Three levers on a lathe's feed gearbox each slide a gear along its shaft, and each needs a shift fork: 900 a year in all. Datum is the gear's axis.

The turning gear has a groove with a 30 mm neck. Its side walls are 12.4 mm apart and may reach out to 46.5 mm radius. Plain lands, 40 mm in diameter, stand 0.5 mm proud on both walls; the fork should push on these and stay off the teeth.

The lever's crank has its flat face 60 mm in front of the axis. From it an 8 mm steel pin points 24 mm toward the gear. As the crank swings, the pin moves 27 mm along the shaft and also rises and falls, between 8.5 and 11.1 mm above the axis. The fork hangs on this pin alone and must let it turn.

Expect a push of about 80 N by hand, and splashed oil.

The fork stands still while a steel gear turns against it, so it is milled from CuSn12 bronze, which runs well on oiled steel.

It is 11 mm thick. Between the lands 11.4 mm are free, so it has 0.2 mm of play on each side and touches only the lands. The toothed faces are 0.7 mm away when it stands midway, and still 0.5 mm when it pushes on a land. The stem keeps the same thickness, because it too passes between the gear's walls.

The pin rises and falls by 2.6 mm, but the gear does not. The jaw is therefore 33.4 mm high round the 30 mm neck: the neck, the pin's movement and 0.4 mm at each end. A close-fitting jaw would jam in mid-stroke. Its arms reach 4 mm past the axis, so the push acts on both sides of the gear.

The stem is 16 mm high and lies 9.8 mm above the axis, the pin's mean height. Its 8.1 mm hole is 25 mm deep and takes the pin's whole free length, which keeps the fork square.

CAD program (build123d, mm):

```python
"""Long fork. The origin lies on the gear's axis; x points to the crank, y up and z along the shaft."""

import math
from functools import cache
from build123d import *

RIGHT = (1, 0, 0)
REAR = (0, 1, 0)
UP = (0, 0, 1)
ADD, CUT = Mode.ADD, Mode.SUBTRACT


def about(middle, size):
    return middle - size / 2, middle + size / 2


def size(span):
    return span[1] - span[0]


RUN = 0.05
END_PLAY = 0.2
ROD_Y = -195
LEAD_AXIS = (ROD_Y, 767.5)
HEAD_Y = (-240, 300)
GROOVE_W = 12.4
CRANK_R = 36
LEVER_SWING = 44
LAND_H = 0.5
SLIDER_NECK = 30
SHIFT_PIN = (8, 36)
SHIFT_FORK_T = GROOVE_W - 2 * LAND_H - 2 * END_PLAY
CRANK_RISE = CRANK_R * (1 - math.cos(math.radians(LEVER_SWING / 2)))
HUB_SHANK = 95
BOX_Y = (-350, -125)
APRON_Y = (-330, -156)
LEVERS = {"range lever": (454, HEAD_Y[0], 1043, 6, 1), "reverse lever": (241, HEAD_Y[0], 970, -8, 1), "coarse lever": (354, HEAD_Y[0], 970, -8, 1),
          "double lever": (184, BOX_Y[0], 812, 43, 1), "fourfold lever": (291, BOX_Y[0], 812, -22, -1), "leadscrew lever": (415, BOX_Y[0], 812, -22, 1),
          "half nut lever": (1561, APRON_Y[0], LEAD_AXIS[1], -74, 1), "clutch lever": (1391, APRON_Y[0], 697, -65, 1)}


def plane(axis, at):
    return {"x": Plane.YZ.offset(at), "y": Plane.XZ.offset(-at), "z": Plane.XY.offset(at)}[axis]


def outline(points):
    """A polygon; a third number rounds that corner."""
    with BuildSketch() as sketch:
        Polygon(*[p[:2] for p in points], align=None)
        for u, v, radius in (p for p in points if len(p) == 3):
            fillet(sketch.vertices().sort_by_distance((u, v, 0))[0], radius)
    return sketch.sketch


def push(sketch, axis, span, mode=ADD):
    extrude(plane(axis, min(span)) * sketch, amount=abs(size(span)), dir={"x": RIGHT, "y": REAR, "z": UP}[axis], mode=mode)


def prism(axis, span, points, mode=ADD):
    push(outline(points), axis, span, mode)


def pad(axis, span, us, vs, radius=0, mode=ADD):
    prism(axis, span, corners(us, vs, radius), mode)


def corners(us, vs, radius=0):
    return [(u, v, radius) if radius else (u, v) for u, v in ((us[0], vs[0]), (us[1], vs[0]), (us[1], vs[1]), (us[0], vs[1]))]


def boss(axis, span, spots, d, mode=ADD):
    with BuildSketch() as sketch:
        with Locations(*spots):
            Circle(d / 2)
    push(sketch.sketch, axis, span, mode)


def drill(axis, span, spots, d):
    boss(axis, span, spots, d, CUT)


def fork_stem(name, shaft):
    """Where a shift fork meets its crank, from the axis of the sliding gear, with the crank's pin at its mean height."""
    _, face, z, _, _ = LEVERS[name]
    return shaft[0] - face - HUB_SHANK - END_PLAY, abs(z - shaft[1]) - CRANK_R + CRANK_RISE / 2


def shift_fork(name, shaft):
    """Swivels on its crank's pin; the jaw leaves room for the pin's rise and fall."""
    (reach, rise), zs, half = fork_stem(name, shaft), about(0, SHIFT_FORK_T), (SLIDER_NECK + CRANK_RISE) / 2 + 0.4
    with BuildPart() as jaw:
        prism("z", zs, [(-4, -half - 4, 2), (23, -half - 4, 15), (23, rise - 8, 6.5), (reach, rise - 8), (reach, rise + 8), (26, rise + 8, 8), (14, half + 7, 8), (-4, half + 7, 2)])
        pad("z", zs, (-30, SLIDER_NECK / 2 + 0.4), about(0, 2 * half), SLIDER_NECK / 2, CUT)
        drill("x", (reach - SHIFT_PIN[1] + 11, reach), [(rise, 0)], SHIFT_PIN[0] + 2 * RUN)
    return jaw.part


@cache
def make_long_fork():
    return shift_fork("double lever", LEAD_AXIS)


result = make_long_fork()
```
